- Job: the rotating shell of a drone's outer-rotor motor. It joins magnets, shaft and propeller.
- Datum: the motor's mounting face, z = 0, on the shaft's axis.
- Magnet ring: 85 mm outside, from z = 11 to 51, bonded in.
- Shaft: seat of 14.04 mm from z = 60 to 68, above a 20 mm collar whose top is at z = 60.
- Propeller: hub of 44 mm, seated at z = 69, held by four M4 screws on a 28 mm circle that reach 8 mm below that face.
- Fixed parts inside: windings to 69 mm across and z = 53. The foot below is 88 mm across, with its top at z = 7.
- Loads: 172 N of lift, 8.3 N m, 3,260 rpm; hovers for 24 hours at a time.
- Cooling air enters through the foot and must escape above the windings.
- Outdoors; 360 a year.

Everything here must run true to one axis, so I turn the bell from 6061 and drill it afterwards. The shaft's bore is 14.00 mm, a 0.04 mm press fit over 7.5 mm of length.

The magnet ring slides into an 85.06 mm bore and stops on a ledge at z = 51, which sets its height while the glue cures. Outside I stay at 88 mm, flush with the foot. That leaves a skirt of about 1.5 mm, enough because the steel ring stiffens it. The skirt ends at z = 8, 1 mm above the foot.

The crown is a cone, 9 mm thick at the hub and about 4.5 mm near the rim. The thick middle gives the four M4 threads their full 9 mm. At peak torque each screw carries 8.3 / (4 x 0.014) = 148 N. Six 10 mm holes on a 64 mm circle let the air out above the windings. The skirt's outer edge is broken by 0.4 mm for the hands that turn it.

CAD program (FreeCAD, mm):

```python
"""Motor bell."""

import math
import FreeCAD as App
import Part
from FreeCAD import Vector


def sin(degrees):
    return math.sin(math.radians(degrees))


def cos(degrees):
    return math.cos(math.radians(degrees))


def turned(x, y, degrees):
    return x * cos(degrees) - y * sin(degrees), x * sin(degrees) + y * cos(degrees)


def ring(diameter, count, start=0):
    return [turned(diameter / 2, 0, start + 360 * k / count) for k in range(count)]


LEAD_IN = 0.5
EDGE_BREAK = 0.4
MOTOR_D = 88
STATOR_Z = 12
STATOR_STACK = 38
YOKE_D = 85
YOKE_OVER = 1
BELL_SKIRT, BELL_SHOULDER, BELL_TOP, BELL_HUB_D, BELL_CEILING, BELL_UNDER_HUB = 8, 59, 69, 44, 55, 60
BELL_STEP_D, BELL_VENTS, BELL_VENT_D, GLUE_GAP = 82, ring(64, 6, 30), 10, 0.06
SHAFT_SEAT_D = 14
BELL_LEDGE = STATOR_Z + STATOR_STACK + YOKE_OVER
PROP_SCREWS = ring(28, 4, 45)


def bore(shape, points, z, diameter, depth):
    return shape.cut([Part.makeCylinder(diameter / 2, depth, Vector(x, y, z - depth)) for x, y in points])


def half_section(points):
    """The section of a turned piece, as (diameter, z)."""
    corners = [Vector(d / 2, 0, z) for d, z in points]
    return Part.Face(Part.makePolygon(corners + corners[:1]))


c, seat, ledge = LEAD_IN, YOKE_D + GLUE_GAP, BELL_LEDGE
part = half_section([
    (seat + 2 * c, BELL_SKIRT), (MOTOR_D - 2 * EDGE_BREAK, BELL_SKIRT), (MOTOR_D, BELL_SKIRT + EDGE_BREAK),
    (MOTOR_D, BELL_SHOULDER - 2), (MOTOR_D - 4, BELL_SHOULDER), (BELL_HUB_D, BELL_TOP),
    (SHAFT_SEAT_D, BELL_TOP), (SHAFT_SEAT_D, BELL_UNDER_HUB + c), (SHAFT_SEAT_D + 2 * c, BELL_UNDER_HUB), (BELL_HUB_D, BELL_UNDER_HUB),
    (BELL_STEP_D, BELL_CEILING), (BELL_STEP_D, ledge), (seat, ledge), (seat, BELL_SKIRT + c),
]).revolve(Vector(0, 0, 0), Vector(0, 0, 1), 360)
part = bore(part, PROP_SCREWS, BELL_TOP, 4, BELL_TOP - BELL_UNDER_HUB)
part = bore(part, BELL_VENTS, BELL_TOP, BELL_VENT_D, BELL_TOP - BELL_CEILING)

result = part
Part.show(result)
```
